- Joins the tiller's hinge bracket to the swivelling post of a pallet truck. Datum: the post's axis; x points to the hinge.
- The post's top is a flat steel face, 114 in diameter, with four M8 threads at (±29, ±21).
- Two hinge cheeks, 9.5 thick, stand upright at y = ±40 and are welded on. Two small lugs for a gas spring stand at x = 30, within 8 of the middle.
- A 9.5 mm locking pin rises through at (47.7, -15.0) and must slide freely.
- Cables come up the axis through a plastic bush that needs an 18 mm hole.
- A driver may pull 300 N sideways, 456 above the post.
- 150 a year.

Everything here meets in one plane, so a flat disc is enough. It takes the post's diameter of 114, and the two read as one column.

The side pull gives 137 N m. Across cheeks 80 apart that is 1.7 kN each, and it acts 19 mm outside the screws. Over the 75 mm on which a cheek stands, plate of 9.53 bends with 29 MPa, so S235 serves, and it welds easily.

All openings are laser-cut with the outline: 18 in the middle for the bush and four of 9 for the M8 screws, whose heads stay clear of cheeks and lugs. The locking pin gets a slot 11.5 wide that is open to the rim, with 1 mm of room each side. The pin is guided in the post, and a tight hole here would only make it bind.

CAD program (CadQuery, mm):

```python
"""Clevis base."""

import math
import cadquery as cq

T10 = 9.53
SIDES = (-1, 1)
BUSH_HOLE = 18
PEDESTAL_D = 114
CLEVIS_SCREWS = [(a * 29, b * 21) for a in SIDES for b in SIDES]
PLUNGER_R = 50
PLUNGER_TURN = -17.5
PLUNGER_D = 9.525


def polar(r, angle):
    return r * math.cos(math.radians(angle)), r * math.sin(math.radians(angle))


PLUNGER_AT = polar(PLUNGER_R, PLUNGER_TURN)

(x, y), r = PLUNGER_AT, PLUNGER_D / 2 + 1

base = (
    cq.Workplane("XY")
    .circle(PEDESTAL_D / 2)
    .extrude(T10)
    .faces(">Z")
    .workplane(origin=(0, 0, T10))
    .hole(BUSH_HOLE)
    .pushPoints(CLEVIS_SCREWS)
    .hole(9)
    .pushPoints([(x - r + PEDESTAL_D / 2, y)])
    .slot2D(PEDESTAL_D, 2 * r)
    .cutThruAll()  # the plunger's way
)

result = base
```
